The blade arm of a manual shear is balanced by a counterweight behind its pivot, made as two halves on either side of a 25 mm bar. This is the half on the outside, and it should weigh about 32 kg. Two M16 screws go in from its outer face, pass through a slot in the bar and enter threads in the other half. They lie level with each other, 105 mm apart, and the whole counterweight is shifted along the slot to trim the balance. It swings with the arm, within reach of people walking past. The fitters have a hoist with M10 eye bolts and must be able to hang the piece level. Quantity: 200 a year.

Only mass matters here, so the cheapest thick steel will do: S235 plate, 55 mm thick, flame-cut. The edges are not machined to size, because no other part of the shear fits against them. Flame cutting leaves sharp arrises round both faces, though, which can cut someone walking past, so a 2 mm chamfer is ground all round both faces after cutting. Nor does a flame-cut edge give a flat seat to the eye bolt's collar, which is 25 mm wide: the top edge is spot-faced to 30 mm diameter round the M10 thread, about 1 mm deep, just enough to clean up.

The five-sided outline is 360 mm long and 244 mm deep at most. Its area of about 74,000 mm² × 55 mm × 7.85 g/cm³ gives 32 kg. All corners have 20 mm radius, since the slab swings in the open.

The two screw holes are 17.5 mm, plain clearance for M16, 88 mm below the top edge. An M10 thread, 20 mm deep, is tapped into the top edge 185 mm from the front. That is straight above the centre of mass, so the slab hangs level from the hoist while the screws are put in.

The model, in FreeCAD:

```python
"""Outer weight."""

import FreeCAD as App
import Part
from FreeCAD import Vector

PITCH = {5: 0.8, 6: 1, 8: 1.25, 10: 1.5, 12: 1.75, 16: 2, 20: 2.5}  # ISO 261 coarse
CLEARANCE = {6: 6.6, 8: 9, 10: 11, 12: 13.5, 16: 17.5}  # ISO 273 medium
LIFTING_THREAD = (10, 20)  # for a DIN 580 eye bolt: diameter, depth
WEIGHT_T = 55
WEIGHT_OUTLINE = ((0, 0), (0, 163), (240, 244), (360, 178), (360, 0))  # back and down from the upper front corner
WEIGHT_BOLTS = (125, 230)
WEIGHT_BOLT_DOWN = 88
WEIGHT_EYE = 185  # over each slab's centre of mass
WEIGHT_CHAMFER = 2  # ground all round both faces, whose flame-cut arrises are sharp
EYE_SEAT = (30, 1)  # spot face for the eye bolt's collar, 25 wide: diameter, depth
X = Vector(1, 0, 0)
Z = Vector(0, 0, 1)


def hole(at, along, d, depth):
    return Part.makeCylinder(d / 2, depth, at, along)


def blind_hole(at, along, d, depth):
    """A hole that ends in the point of a 118 degree drill."""
    point = Part.makeCone(d / 2, 0, 0.3 * d, at + along * depth, along)
    return hole(at, along, d, depth).fuse(point)


def tap_drill(m):
    return round(m - PITCH[m], 1)


def tapped(at, along, m, depth):
    """A blind thread, drilled three pitches deeper."""
    drilled = blind_hole(at, along, tap_drill(m), depth + 3 * PITCH[m])
    return drilled.fuse(hole(at, along, m, depth))


def weight_slab():
    """Origin: its upper front corner on the face toward the bar. x points outward, y back and z up."""
    points = [Vector(0, back, -down) for back, down in WEIGHT_OUTLINE]
    side = Part.Face(Part.makePolygon(points + points[:1]))
    slab = side.extrude(X * WEIGHT_T)
    corners = [e for e in slab.Edges if e.BoundBox.XLength > WEIGHT_T / 2]
    slab = slab.makeFillet(20, corners)
    arrises = [e for e in slab.Edges if e.BoundBox.XLength < WEIGHT_T / 2]
    slab = slab.makeChamfer(WEIGHT_CHAMFER, arrises)
    eye = Vector(WEIGHT_T / 2, WEIGHT_EYE, 0)
    slab = slab.cut(hole(eye, -Z, *EYE_SEAT))
    return slab.cut(tapped(eye - Z * EYE_SEAT[1], -Z, *LIFTING_THREAD))


part = weight_slab()
for back in WEIGHT_BOLTS:
    part = part.cut(hole(Vector(WEIGHT_T, back, -WEIGHT_BOLT_DOWN), -X, CLEARANCE[16], WEIGHT_T))

result = part.removeSplitter()
Part.show(result)
```
